Our thermal camera uses the same front housing as the daylight one, but its germanium window is much smaller: 50 mm across and 2 mm thick. Make the part that holds it in the housing's larger window seat.

The seat is a bore of 84.3 mm. Rubber rings seal on both faces of whatever sits in it, between diameters of 76 and 84 mm, and they are set for a thickness of 3 mm. Everything goes in from behind, and the germanium will be glued.

Germanium is brittle and costly, so protect its rim from knocks at the front, but leave as much of it clear as you can. The front is exposed to rain and sun, and stray reflections should be kept down. One per robot, 200 robots a year.

The seat settles two sizes: 84 mm across, to drop into the 84.3 mm bore, and 3 mm thick, to squeeze the rubber rings as intended. Both faces stay flat from 76 to 84 mm, where the rubber seals.

From behind, a recess of 50.2 mm and 2 mm deep takes the germanium with 0.1 mm all round for glue. The window ends flush with the back face. In front, 1 mm of metal remains with a 44 mm opening. That lip covers 3 mm of the window's edge, which shields the rim, gives the glue a flat land and still leaves 44 of the 50 mm clear.

All features are round and share one axis, so the plate is turned from 6061-T6 bar and parted off, then faced on the second side. Edges have 0.3 mm chamfers so they don't cut the rubber. Black powder coat keeps reflections down. It is some 0.08 mm thick, so the recess, the rim and both faces outside 76 mm are masked. Coated, the recess would shrink to about 50.04 mm and leave the glue only 0.02 mm all round, and the plate would grow to 3.16 mm where the rubber seals.

The model, in OpenSCAD:

```openscad
// Iris plate.

$fn = 192;

GLASS_D = 84;
GLASS_T = 3;
IRIS_D = 44;
SEAT_D = IRIS_D + 6.2;
SEAT_T = 2;
lead = 0.3;

// Half section (r, z) of the turned piece, its edges chamfered for lead-in.
IRIS_SECTION = [
    [GLASS_D / 2 - lead, 0],
    [GLASS_D / 2, lead],
    [GLASS_D / 2, GLASS_T - lead],
    [GLASS_D / 2 - lead, GLASS_T],
    [IRIS_D / 2 + lead, GLASS_T],
    [IRIS_D / 2, GLASS_T - lead],
    [IRIS_D / 2, SEAT_T + lead],
    [IRIS_D / 2 + lead, SEAT_T],
    [SEAT_D / 2, SEAT_T],
    [SEAT_D / 2, lead],
    [SEAT_D / 2 + lead, 0]
];

rotate_extrude()
    polygon(IRIS_SECTION);
```
